Closing an outdoor battery well, this lid also hangs the whole solar panel on its bracket. Datum is the middle of its inner face, y up the slope. The well's rim, 2.1 mm thick on a middle line of 124 × 122 mm, stops 1.6 mm short of that face, with a 2 mm silicone cord between. M3 screws sit at x ±69.5, y −52, 0 and 52, and at x ±25, y ±68.5. The bracket's steel cheeks are 42 mm apart and carry two M5 bolts along x at y 16: a pivot 11.8 mm out, and a locking bolt 29.8 mm out that is clamped by hand. At both ends of the slope range the cheeks come to rest on a face 9 mm from the pivot. A cable gland, switch and USB socket, all M12 with 12 × 1 mm O-rings, go at y 46, x 0 and ±47. A gust puts 35 N on the panel, 65 mm from the pivot.

A hand-tightened bolt would slowly squash plastic and lose its grip. The knuckle is therefore 41.4 mm wide and bored 7.92 mm for pressed-in steel sleeves of 8 × 42 mm, which stand 0.3 mm proud each side and take all the clamp.

The gust bends the lid with 35 × 65 = 2,275 N mm. Two gussets, 35 mm apart and up to 12.5 mm high, lead this out toward the screws; taken alone they see about 20 MPa, which ASA bears.

ASA, injection moulded, suits the weather and the shape. Slides from both sides core out the knuckle to a 3 mm middle web.

The plate is 149 × 147 × 2.8 mm. Two lips, 3.5 mm high, form the cord's groove and reach past the rim on both sides, so the lid centres itself. Each M12 hole has a recess 0.8 mm deep, which squeezes its O-ring by 20%. A 3 mm hole lets the well breathe through a membrane.

CAD program (FreeCAD, mm):

```python
"""Battery lid."""

import FreeCAD as App
import Part
from FreeCAD import Vector
from math import cos, hypot, radians, sin, tan

WALL = 2.2
RIB = 1.3
DRAFT = 0.6
LEAN = tan(radians(DRAFT))
RING_ROOM = 0.8
WELL_W = 122
WELL_L = 120
WELL_R = 6
LID_W = 149
LID_L = 147
LID_T = 2.8
LID_SCREWS = [(x, y) for x in (-69.5, 69.5) for y in (-52, 0, 52)] + [(x, y) for x in (-25, 25) for y in (-68.5, 68.5)]
LID_HOLE = 3.4
GLAND_D = 12.3
LID_PORTS = {"lead": (0, 46), "switch": (47, 46), "usb": (-47, 46)}
BREATHER_AT, BREATHER_D = (28, 46), 3  # lets the well breathe through a membrane
KNUCKLE_W = 41.4
KNUCKLE_R = 6
KNUCKLE_Y = 16
KNUCKLE_H = 9
SLEEVE_D = 8
LOCK_R, GUSSET_PITCH, GUSSET_H = 18, 35, 12.5  # a second bolt runs in the cheeks' slots and locks the slope
SHAFT_GRIP = 0.08


def rect(w, l, r, z):
    """A rectangle with round corners at height z."""
    corners = [(1, 1), (-1, 1), (-1, -1), (1, -1)]
    arcs = [
        Part.makeCircle(
            r,
            Vector(sx * (w / 2 - r), sy * (l / 2 - r), z),
            Vector(0, 0, 1),
            90 * i,
            90 * (i + 1),
        )
        for i, (sx, sy) in enumerate(corners)
    ]
    edges = []
    for arc, following in zip(arcs, arcs[1:] + arcs[:1]):
        start = arc.valueAt(arc.LastParameter)
        end = following.valueAt(following.FirstParameter)
        edges += [arc, Part.makeLine(start, end)]
    return Part.Wire(edges)


def well_line(out, z):
    """An outline that stands so far outside the middle of the well's wall."""
    return rect(WELL_W + 2 + 2 * out, WELL_L + 2 + 2 * out, WELL_R + 1 + out, z)


def loft(*wires):
    return Part.makeLoft(list(wires), True, True)


def knuckle_point(x, along, up):
    """A point in the knuckle's section at x, measured from the hinge bolt."""
    return Vector(x, KNUCKLE_Y + along, -LID_T - KNUCKLE_H + up)


def knuckle_sides(inset=0):
    """The lower and upper end of the section's straight side."""
    r = KNUCKLE_R - inset
    low = (r * cos(radians(1)), -LOCK_R - r * sin(radians(1)))
    foot = (KNUCKLE_R + 0.5 - inset, KNUCKLE_H - inset / 5)
    return low, foot


def hollow_section(x, shrink):
    """The hollow's section at x; its lower end lies inside the lock bolt's boss."""
    low, foot = knuckle_sides(2.5)
    slope = (foot[0] - low[0]) / (foot[1] - low[1])
    top = foot[1] - shrink
    low_w = low[0] - shrink * hypot(1, slope)
    top_w = low_w + slope * (top - low[1])
    points = [(-low_w, low[1]), (low_w, low[1]), (top_w, top), (-top_w, top), (-low_w, low[1])]
    return Part.makePolygon([knuckle_point(x, *p) for p in points])


def holes(points, d, z, height):
    return [Part.makeCylinder(d / 2, height, Vector(x, y, z)) for x, y in points]


inset = LID_T * tan(radians(1))
lid = loft(
    rect(LID_W - 2 * inset, LID_L - 2 * inset, 9 - inset, -LID_T),
    rect(LID_W, LID_L, 9, 0),
)

for out in (2.6, -1.3):  # the two lips of the seal's groove
    lip = loft(well_line(out, 0), well_line(out - 3.5 * LEAN, 3.5))
    lip = lip.cut(loft(well_line(out - RIB - 3.5 * LEAN, 0), well_line(out - RIB, 3.5)))
    lid = lid.fuse(lip)

# gussets lead the hinge's moment to the screws
gusset_profile = Part.Face(Part.makePolygon([
    Vector(-GUSSET_PITCH, y, -LID_T + z)
    for y, z in [
        (-LID_L / 2, 0),
        (-LID_L / 2, -1.5),
        (0, -GUSSET_H),
        (KNUCKLE_Y + 10, -GUSSET_H),
        (LID_L / 2, -1.5),
        (LID_L / 2, 0),
        (-LID_L / 2, 0),
    ]
])).extrude(Vector(2 * GUSSET_PITCH, 0, 0))
for x in (-GUSSET_PITCH / 2, GUSSET_PITCH / 2):
    outlines = []
    for depth in (GUSSET_H, 0):
        w = (WALL + 0.1) / 2 - depth * LEAN
        l = (LID_L - 6) / 2 - depth * LEAN
        outlines.append(Part.makePolygon([
            Vector(x + sx * w, sy * l, -LID_T - depth)
            for sx, sy in [(-1, -1), (1, -1), (1, 1), (-1, 1), (-1, -1)]
        ]))
    lid = lid.fuse(loft(*outlines).common(gusset_profile))

low, foot = knuckle_sides()
end = -KNUCKLE_W / 2
low_left = knuckle_point(end, -low[0], low[1])
low_right = knuckle_point(end, *low)
foot_right = knuckle_point(end, *foot)
foot_left = knuckle_point(end, -foot[0], foot[1])
knuckle = Part.Wire([
    Part.Arc(low_left, knuckle_point(end, 0, -LOCK_R - KNUCKLE_R), low_right).toShape(),
    Part.makeLine(low_right, foot_right),
    Part.makeLine(foot_right, foot_left),
    Part.makeLine(foot_left, low_left),
])
lid = lid.fuse(Part.Face(knuckle).extrude(Vector(KNUCKLE_W, 0, 0)))
for side in (-1, 1):
    depth = KNUCKLE_W / 2 - 1.5
    lid = lid.cut(loft(
        hollow_section(side * KNUCKLE_W / 2, 0),
        hollow_section(side * 1.5, depth * LEAN),
    ))

bolt_heights = [-LID_T - KNUCKLE_H, -LID_T - KNUCKLE_H - LOCK_R]
for z in bolt_heights:
    for side in (-1, 1):
        # a drafted boss, SLEEVE_D + 3 across at its tip
        tip_r = (SLEEVE_D + 3) / 2
        boss = Part.makeCone(
            tip_r,
            tip_r + LEAN * KNUCKLE_W / 2,
            KNUCKLE_W / 2,
            Vector(side * KNUCKLE_W / 2, KNUCKLE_Y, z),
            Vector(-side, 0, 0),
        )
        lid = lid.fuse(boss)
lid = lid.removeSplitter()
for z in bolt_heights:
    lid = lid.cut(Part.makeCylinder(
        (SLEEVE_D - SHAFT_GRIP) / 2,
        KNUCKLE_W,
        Vector(-KNUCKLE_W / 2, KNUCKLE_Y, z),
        Vector(1, 0, 0),
    ))

lid = lid.cut(holes(LID_SCREWS, LID_HOLE, -LID_T, LID_T))
lid = lid.cut(holes([BREATHER_AT], BREATHER_D, -LID_T, LID_T))

ports = list(LID_PORTS.values())
lid = lid.cut(holes(ports, GLAND_D, -LID_T, LID_T))
lid = lid.cut(holes(ports, 14.6, -LID_T, RING_ROOM))

result = lid.removeSplitter()
Part.show(result)
```
